Part: a horizontal member across the middle of a welded steel gate leaf on a transformer bay. Each leaf with a lock has two.

Its ends meet two upright tubes whose facing sides are 932 mm apart. The leaf is 40 mm deep, and the member must lie flush with it front and back. The two members are centred 960 and 1195 mm above the floor. A lock block 155 mm high fits between them and is fixed to both; louvre fields lie above and below.

Allow for a person leaning on the shut gate with 500 N at mid-length. It stands outdoors, and hands touch it. With two such leaves a station, that makes 240 a year.

The centres are 235 apart and the lock block takes 155, so each rail is 80 high. With the leaf's depth of 40, that makes an 80 x 40 rectangular tube in mild steel, which welds straight to the uprights and the block.

The wall is 2.5. For a push on the gate's face the tube has a section modulus of about 7700 mm³. The 500 N at mid-length gives 500 x 932/4 = 116 500 N mm, or 15 N/mm² even with free ends. Stiffness and easy welding matter more here than strength.

The tube is sawn square to 932 and needs no holes. The outer edges of its ends are broken by 0.25, since a hand can meet them before and after welding. It is painted with the finished leaf.

The part in build123d (millimetres):

```python
"""Gate middle rail."""

from build123d import *

CUT = Mode.SUBTRACT
EDGE_BREAK = 0.25  # on the cut edges that a hand meets
LEAF_T, LEAF_WALL, LEAF_PLAY = 40, 2.5, 5
GATE_CLEAR = 2200
MEETING_GAP = 6
HINGE_STILE_W = 70
MEETING_STILE_W = 90
MIDDLE_RAIL_H = 80
GATE_FIELD_X = (MEETING_GAP / 2 + MEETING_STILE_W, GATE_CLEAR / 2 - LEAF_PLAY - HINGE_STILE_W)
GATE_FIELD_W = GATE_FIELD_X[1] - GATE_FIELD_X[0]


def break_rims(piece, axis):
    """A chamfer round the faces across an axis, on the piece that is being built."""
    chamfer([edge for face in piece.faces().filter_by(axis) for edge in face.outer_wire().edges()], EDGE_BREAK)


def box_tube(width, depth, length, wall):
    """Rectangular tube along Z from 0."""
    with BuildPart() as piece:
        with BuildSketch():
            RectangleRounded(width, depth, 1.5 * wall)
            RectangleRounded(width - 2 * wall, depth - 2 * wall, 0.5 * wall, mode=CUT)
        extrude(amount=length)
    return piece.part


def leaf_tube(width, length):
    return box_tube(width, LEAF_T, length, LEAF_WALL)


width = MIDDLE_RAIL_H
length = GATE_FIELD_W

with BuildPart() as piece:
    add(leaf_tube(width, length))
    break_rims(piece, Axis.Z)

result = piece.part
```
